Behind the trays of a serving robot, metalwork and cables in the front column must be hidden from food and eyes. Datum: the floor under the drive axle; the front is -y.

- The white front shell ends at y -231, where it is 256 mm wide. It widens toward the tray opening's floor, which curls up to z 354. A neck begins at z 1057.
- Uprights at x ±52 have rear faces at y -236. Screws of 3.5 mm pass through them into the shell at z 382 and 588, and through a bracket face at y -232 at (±88, z 1046). They hold this part and the shell together.
- Tray brackets, 136 wide and 7 thick, come out toward the trays with their middles at z 359, 565.5, 772 and 978.5. Their screw heads reach y -228.
- Tray ends lie at y -220.
- Splashed with food and wiped daily. 2,000 a year.

Only 8 mm lie between the brackets' screw heads and the trays. A 3 mm wall with its face at y -222 leaves 2 mm to the trays and about 3 mm to the heads.

The screws must clamp the front shell without bowing this thin face. Each one therefore sits in a well that reaches back to the metal and bears there, so the screw's pull goes straight into upright or bracket. The wells also sink the heads below the face.

The rim turns back to the white shell and follows its edge, down to the curve at the foot, so the joint stays narrow. Three slots of 138 × 9 mm let the upper brackets through with 1 mm to spare all round; the lowest passes through a notch in the foot, with the same 1 mm at its top and sides. A foot that ended above that bracket, at z 366, would be simpler. But the floor ends at z 354, so on each side of the bracket a gap 12 mm high and some 80 mm long would let food in to the cables, and a slit of 3.5 mm would stay open above it. On both sides of the notch the rim therefore runs down to z 355, 1 mm over the floor's edge, and the face in front of it to z 356. Down there the rim turns back only to y -228, since the white shell's edge curves toward the trays.

ABS is moulded in black, since wells, rim and slots all form in one straight draw toward the trays.

CAD program (CadQuery, mm):

```python
"""Column liner."""

import math
import cadquery as cq

WALL = 3  # all large mouldings
DRAFT = 1
SEAM = 0.3  # half the gap between two shells
CABIN_Y = 231
LINER_DEPTH = 9
LINER_FOOT = 354.5  # with its back cut to the white shell, the rim ends at 355; the floor's edge lies at 354
CURL_Z = 368  # below it the rim makes way for the white shell's edge, which curves toward the trays
COLUMN_TOP = 1057  # the neck is a moulding of its own, with a seam across the column
COLUMN_RIM = (((119, 268.5, 450), (128, 231, 450), 0), ((122, 268, 402), (132, 231, 405), 12), ((134, 265.5, 368), (146, 231, 372), 32),
              ((156, 260, 341), (166, 227, 349), 50), ((182, 252, 323), (184, 217, 335), 68), ((205, 232.5, 314.5), (195, 202, 328.5), 84))
COLUMN_SCREW = (88, 1046)
TRAY_LEVELS = tuple(356 + 206.5 * k for k in range(4))  # the trays come off, but have no other levels to be set to
TRAY_SEAT = 6.5
UPRIGHT = (40, 20)
UPRIGHT_X = 52
UPRIGHT_Y = 246
COLUMN_SCREWS = (382, 588)
BRACKET_L = 136
BRACKET_T = (7, 5)
THICK = 4


def tan(degrees):
    return math.tan(math.radians(degrees))


def pairs(points):
    """Each point on the right, and its twin on the left."""
    return [(s * p[0], *p[1:]) for p in points for s in (1, -1)]


def across(y):
    """The upright plane at y; its coordinates are x and z, and it looks forward."""
    return cq.Workplane("XZ", origin=(0, y, 0))


UPRIGHT_IN = UPRIGHT_Y - UPRIGHT[1] / 2


def liner_outline(y, inset, top):
    """A liner as seen from the trays: it follows the inner edge of the white bevel."""
    rows = COLUMN_RIM
    half, start = rows[0][1][0], rows[0][1][2] - 18  # an arc from here keeps within 1 of the white edge, down to the foot
    x, _, z = rows[2][1]
    radius = ((x - half) ** 2 + (start - z) ** 2) / (2 * (x - half))
    foot = LINER_FOOT + inset / 2
    arc = radius + inset
    toe = half + radius - math.sqrt(arc ** 2 - (start - foot) ** 2)
    turn = math.asin((start - foot) / arc) / 2
    mid_x, mid_z = half + radius - arc * math.cos(turn), start - arc * math.sin(turn)
    return (
        across(y)
        .moveTo(-toe, foot)
        .lineTo(toe, foot)
        .threePointArc((mid_x, mid_z), (half - inset, start))
        .lineTo(half - inset, top)
        .lineTo(inset - half, top)
        .lineTo(inset - half, start)
        .threePointArc((-mid_x, mid_z), (-toe, foot))
        .close()
        .val()
    )


def liner_body(wall=0):
    top, bevel = COLUMN_TOP - SEAM + wall, 3
    back = liner_outline(-(CABIN_Y - SEAM + bool(wall)), wall - 0.3 * bool(wall), top)
    front = liner_outline(-(CABIN_Y - LINER_DEPTH + wall), bevel + wall * 0.65, top)
    return cq.Workplane(obj=cq.Solid.makeLoft([back, front], True))


def liner_seats():
    """Where each well of a liner bears: on an upright, and at the top on the head bracket."""
    return pairs([*((UPRIGHT_X, -UPRIGHT_IN, z) for z in COLUMN_SCREWS),
                  (COLUMN_SCREW[0], THICK - UPRIGHT_IN, COLUMN_SCREW[1])])


def well(seat, length, radius=3.8, wall=2):
    """A screw's well, from the face that bears toward the mouth: its outside and its inside."""
    x, y, z = seat
    way = cq.Vector(0, 1, 0)
    return (cq.Solid.makeCone(radius + wall, radius + wall + length * tan(DRAFT), length, cq.Vector(x, y, z), way),
            cq.Solid.makeCone(radius, radius + (length + 20) * tan(DRAFT), length + 20, cq.Vector(x, y + WALL, z), way))


# the back of the rim, sloped off below CURL_Z
back_y = -(CABIN_Y - SEAM)
curl = (
    cq.Workplane("YZ")
    .polyline([(back_y - 1, CURL_Z + 5), (back_y + 4, CURL_Z - 20), (back_y - 1, CURL_Z - 20)])
    .close()
    .extrude(200, both=True)
)

cover = liner_body().cut(curl).cut(liner_body(WALL))

for seat in liner_seats():
    outside, hollow = well(seat, abs(seat[1]) - CABIN_Y + LINER_DEPTH - 1)
    cover = cover.union(outside).cut(hollow)
for seat in liner_seats():
    cover = cover.cut(cq.Workplane("XZ", origin=seat).circle(2.1).extrude(-WALL))

# the lowest slot is a notch, open at the foot
slots = (
    across(-(CABIN_Y - LINER_DEPTH))
    .pushPoints([(0, z + TRAY_SEAT - BRACKET_T[0] / 2) for z in TRAY_LEVELS])
    .rect(BRACKET_L + 2, BRACKET_T[0] + 2)
    .extrude(LINER_DEPTH)  # through the foot's rim too
    .edges("|Y")
    .fillet(1)
)

result = cover.cut(slots)
```
